This rib caps the inner end of a model aircraft's foam wing, where it meets the fuselage, and sets the parts that must line up there each time the wing is pushed on. Measured aft from the nose and up from the belly datum, an 8 mm spar tube passes at (340, 68), a 4 mm pin at (426, 54), and a servo plug 7.8 wide and 2.5 high is held at (372, 56). A latch 20 mm wide fills z = 45 to 52 at y = 400 and is pressed from below; its 11 mm wide tongue has its top at z = 49.1 and must lift 1.5 mm, but not much more. The wing's section there runs from y = 284 to 565 and is about 35 mm thick. The pin brings up to 11 N. The same piece should serve both wings, 10,000 a year in all.

What matters is that plug, pin and spar keep their distances. Cutting all their openings in one flat sheet does that, so the rib is 2 mm plywood, laser-cut to the wing's section. It has no handed features and fits either wing.

The spar and pin holes are 0.3 mm larger than the tube and pin, so both pass freely. The plug's slot is only 0.1 mm larger on each side, for glue.

The latch sits in a notch open at the bottom. A small tab in the notch's roof comes down to z = 50.6, just 1.5 mm above the tongue. It lets the latch open and then stops the thumb from overbending it.

Four round-cornered windows take out nearly a quarter of the area. Above the latch they leave a 5 mm web.

CAD program (CadQuery, mm):

```python
"""Root rib. x aft and y up, as on the wing."""

import math
import cadquery as cq

GLUE = 0.1  # bond line in a pocket or slot
PLY = 2  # plywood frame and root ribs
ROOT_X = 70
WING = [(72, 283.6, 61, 568, 51.5), (491, 237.5, 69.3, 397.5, 66.6)]
AIRFOIL = [(0, 0, 0), (0.5, 1.3, -1), (2, 2.8, -1.9), (5, 4.6, -2.7), (10, 6.3, -3.3), (20, 7.8, -3.9), (30, 7.7, -4.2), (40, 6.6, -4.2),
           (50, 5, -4.1), (62, 3.1, -3.8), (76, 1.2, -2.9), (88, 0.2, -1.5), (100, 0, 0)]  # per cent of chord: place, top, bottom
TRAILING_EDGE = 3.2
ROOT_TRAIL = 565
JOINER_D = 8
JOINER_Y = 340
JOINER_Z = 68
PIN_D = 4
PIN_Y = 426
PIN_Z = 54
LEAD_Y = 372
LEAD_Z = 56
LATCH_Y = 400
LATCH_Z = 45
LATCH_W = 20
LATCH_H = 7
LATCH_T = 1.7
TONGUE_W = 11
TONGUE_T = 2.3
TONGUE_LIFT = 1.5
PLY_PLAY = 0.3
RIB_WINDOWS = [(298, 328, 55, 72), (350, 361, 53, 75), (384, 416, 57, 69), (436, 472, 48.5, 58.5)]  # y from and to, z from and to
PLUG = (2.5, 14, 7.8)


def eased(rows, at):
    """The row at that place, on curves that pass through the given rows and never overshoot them."""
    rates = [[(v - u) / (b[0] - a[0]) for u, v in zip(a, b)] for a, b in zip(rows, rows[1:])]
    slopes = [rates[0], *([2 * p * q / (p + q) if p * q > 0 else 0 for p, q in zip(a, b)] for a, b in zip(rates, rates[1:])), rates[-1]]
    k = min(max(sum(r[0] <= at for r in rows) - 1, 0), len(rows) - 2)
    h = rows[k + 1][0] - rows[k][0]
    t = (at - rows[k][0]) / h
    return [(1 + 2 * t) * (1 - t) ** 2 * a + t * (1 - t) ** 2 * h * p + t * t * (3 - 2 * t) * b + t * t * (t - 1) * h * q
            for a, b, p, q in zip(rows[k], rows[k + 1], slopes[k], slopes[k + 1])]


def oblong(u0, u1, v0, v1):
    return cq.Workplane("XY", origin=(u0, v0, 0)).box(u1 - u0, v1 - v0, PLY, centered=False)


def wing_row(x):
    return [a + (b - a) * (x - WING[0][0]) / (WING[1][0] - WING[0][0]) for a, b in zip(*WING)]


def foil_point(row, percent, side):
    """A point of the section in that row: side 1 on top, -1 below."""
    _, y0, z0, y1, z1 = row
    _, top, bottom = eased([(math.sqrt(s), a, b) for s, a, b in AIRFOIL], math.sqrt(percent))
    s = percent / 100
    height = (top if side > 0 else bottom) * (y1 - y0) / 100 + side * s * TRAILING_EDGE / 2
    return (y0 + s * (y1 - y0), z0 + s * (z1 - z0) + height)


row = wing_row(ROOT_X + PLY / 2)
places = [(s, 1) for s, *_ in AIRFOIL[::-1]] + [(s, -1) for s, *_ in AIRFOIL[1:]]
rib = (
    cq.Workplane("XY")
    .spline([foil_point(row, s, side) for s, side in places], parameters=[10 - side * math.sqrt(s) for s, side in places])
    .close()
    .moveTo(JOINER_Y, JOINER_Z)
    .circle((JOINER_D + PLY_PLAY) / 2)
    .moveTo(PIN_Y, PIN_Z)
    .circle((PIN_D + PLY_PLAY) / 2)
    .moveTo(LEAD_Y, LEAD_Z)  # it places the servo's plug to the joiner and the pin
    .rect(PLUG[2] + 2 * GLUE, PLUG[0] + 2 * GLUE)
    .extrude(PLY)
    .cut(oblong(ROOT_TRAIL - 0.5, 600, 0, 100))
)
for window in RIB_WINDOWS:
    rib = rib.cut(oblong(*window).edges("|Z").fillet(4.5))

stop = LATCH_Z + LATCH_T + 0.1 + TONGUE_T + TONGUE_LIFT  # keeps a thumb from overbending the latch's tongue
rib = (
    rib.cut(oblong(LATCH_Y - LATCH_W / 2 - GLUE, LATCH_Y + LATCH_W / 2 + GLUE, 30, LATCH_Z + LATCH_H + GLUE))
    .union(oblong(LATCH_Y - TONGUE_W / 2, LATCH_Y + TONGUE_W / 2, stop, LATCH_Z + LATCH_H + 1))
)

result = rib
```
